- Job: keep the foam nose of a 0.73 kg hand-launched drone from being scuffed when it slides in on grass or gravel.
- Datum: the nose tip on the centre line, heights from the belly.
- It is glued on the foam, whose oval sections are widest at height 28 mm:

| Aft of tip | Half width | Bottom | Top |
|---|---|---|---|
| 0 | 3 | 26 | 30 |
| 4 | 17.5 | 21 | 37 |
| 10 | 28.5 | 17.5 | 42.5 |
| 20 | 43 | 13.5 | 47.5 |
| 38 | 59 | 7 | 54 |

- A lift-out hatch begins 25.5 mm aft on the centre line, above height 42, and must stay free. Its front edge curves back on either side: 30.5 mm aft at 34 mm from the centre line, and 41 mm aft at 50 mm.
- Outdoors, up to 40 °C, in sun and showers.
- As light as possible: the aircraft is short of mass in hand.
- 1,500 a year.

The foam already cushions the blow, so this piece only has to resist scraping. A thin tough skin does that: polycarbonate, 0.5 mm thick, in a UV-stabilised grade, since the plain one turns brittle in the sun.

Its inside follows the foam exactly, which gives the glue an even bed. Vacuum forming needs only a one-sided tool, and at 1,500 a year that is far cheaper than an injection mould for so thin a shell.

The tool holds only the inside. The program moves the outside 0.5 mm forward as well as outward, so the solid's wall grows from 0.5 mm at the tip to 0.7 mm on the slopes; the formed wall is to be 0.5 mm, and comes from the sheet. That thins as it is drawn: a nose 120 mm wide, 48 mm high and 40 mm deep has about 88 cm² of skin on a mouth of 48 cm², or 1.8 times as much. A mean wall of 0.5 mm therefore takes 0.5 × 1.8 = 0.9 mm of sheet, so order 1 mm, and measure the thinnest place on the first formings.

The skin wraps the front and underside and closes over the tip. It is trimmed by two flat cuts at right angles, which keeps the trimming fixture simple. The upper cut starts 40 mm aft at height 40.5 and rises forward at 14 degrees, so the edge passes below and ahead of the hatch. The rear cut leans forward as it goes down. The skin opens toward the rear, so it draws off the tool and pushes straight on to the nose.

The part in FreeCAD (millimetres):

```python
"""Nose cover.

The body's skin is drawn from the nose tip, with x to the right, y forward and z up from the belly.
The finished solid lies in the frame of its two cuts: the origin is on the centre line, 40 aft of the tip at height 40.5;
x runs to the left, z forward and 14 degrees upward, and y up and 14 degrees aft.
"""

import math
import FreeCAD as App
import Part
from FreeCAD import Vector


def sin(angle):
    return math.sin(math.radians(angle))


def cos(angle):
    return math.cos(math.radians(angle))


CREST = 28  # height of the body's widest line
POD = [(0, 3, 26, 30, 2), (1, 9, 24, 32.5, 2), (4, 17.5, 21, 37, 2), (10, 28.5, 17.5, 42.5, 2.1), (20, 43, 13.5, 47.5, 2.2), (38, 59, 7, 54, 2.3),
       (56, 66.5, 3, 58.5, 2.4), (76, 72, 0.5, 62.5, 2.5), (100, 76.5, -1, 66, 2.7), (122, 77.5, -2, 67.5, 2.8), (156, 75, -2.5, 67.5, 2.8),
       (190, 74.5, -2.5, 67, 2.8), (230, 79, -2.5, 66, 2.7), (262, 83, -1.5, 64, 2.6), (290, 81, 2.5, 61.5, 2.6), (320, 73.5, 10, 57, 2.6), (360, 58, 21, 50, 2.6)]
COVER_T = 0.5
NOSE_TILT, NOSE_STATION, NOSE_Z = 14, 40, 40.5  # the nose cover's upper edge rises forward from its rear corner
NOSE = App.Placement(Vector(0, -NOSE_STATION, NOSE_Z),
                     App.Rotation(Vector(-1, 0, 0), Vector(0, -sin(NOSE_TILT), cos(NOSE_TILT)), Vector(0, cos(NOSE_TILT), sin(NOSE_TILT)), "ZXY"))


def eased(rows, steps, places):
    """Rows at the given places along steps, on curves that pass through the given rows and never overshoot them."""
    rates = [[(v - u) / h for u, v in zip(a, b)] for a, b, h in zip(rows, rows[1:], steps)]
    inner = [[3 * (g + h) / ((2 * h + g) / p + (h + 2 * g) / q) if p * q > 0 else 0 for p, q in zip(a, b)] for a, b, g, h in zip(rates, rates[1:], steps, steps[1:])]
    slopes, out = [rates[0], *inner, rates[-1]], []
    for s in places:
        k = 0
        while k < len(steps) - 1 and s > steps[k]:
            s, k = s - steps[k], k + 1
        t, h = s / steps[k], steps[k]
        out.append([(1 + 2 * t) * (1 - t) ** 2 * a + t * (1 - t) ** 2 * h * p + t * t * (3 - 2 * t) * b + t * t * (t - 1) * h * q
                    for a, b, p, q in zip(rows[k], rows[k + 1], slopes[k], slopes[k + 1])])
    return out


def steps_of(rows):
    return [math.hypot(b[0] - a[0], b[1] - a[1]) for a, b in zip(rows, rows[1:])]


def spline(points, start, end):
    """A cubic spline through points one parameter step apart, with the given derivatives at its ends."""
    last = len(points) - 1
    # each inner point is a weighted mean of three neighbouring poles
    d, e, solved = points[0] + start * (1 / 3), 0.0, []
    poles = [points[-1] - end * (1 / 3), points[-1]]
    first_poles = [points[0], d]
    for i in range(1, last):
        before = 1 / 4 if i == 1 else 1 / 6
        after = 1 / 4 if i == last - 1 else 1 / 6
        w = 1 - before - after - before * e
        d, e = (points[i] - d * before) * (1 / w), after / w
        solved.append((d, e))
    for d, e in reversed(solved):
        poles = [d - poles[0] * e] + poles
    curve = Part.BSplineCurve()
    curve.buildFromPolesMultsKnots(first_poles + poles, [4] + [1] * (last - 1) + [4],
                                   [float(k) for k in range(last + 1)], False, 3)
    return curve.toShape()


def arch(y, half, base, high, power, lean=0.0):
    """Half a superellipse across x; its feet lean in by that share of the height."""
    points = []
    for k in range(11):
        c, s = cos(18 * k), sin(18 * k)
        r = (abs(c) ** power + abs(s) ** power) ** (-1 / power)
        points.append(Vector((half - lean * abs(high) * r * s) * r * c, y, base + high * r * s))
    ways = [Vector(-lean * abs(high), 0, way * high) * (math.pi / 10) for way in (1, -1)]
    return spline(points, *ways)


def pod(grow=0.0):
    """The body's outer skin, grown for the covers that lie on it."""
    steps = steps_of(POD)
    rows = eased(POD, steps, [sum(steps) * (k / 27) ** 1.35 for k in range(28)])
    wires = [Part.Wire([arch(grow - s, w + grow, CREST, top + grow - CREST, n), arch(grow - s, w + grow, CREST, belly - grow - CREST, min(3, 2 + s / 60))])
             for s, w, belly, top, n in rows]
    return Part.makeLoft(wires, True, False, False, 8)


def in_frame(frame, shape):
    return shape.transformed(frame.inverse().toMatrix())


def cover(frame, outer, inner, low, high):
    """The skin between two solids, trimmed to a box in that frame."""
    size = Vector(*high) - Vector(*low)
    box = Part.makeBox(size.x, size.y, size.z, Vector(*low))
    return box.common(in_frame(frame, outer)).cut(in_frame(frame, inner))


NOSE_BOX = ((-70, -50, 0), (70, 0, 50))

result = cover(NOSE, pod(COVER_T), pod(), *NOSE_BOX)
Part.show(result)
```
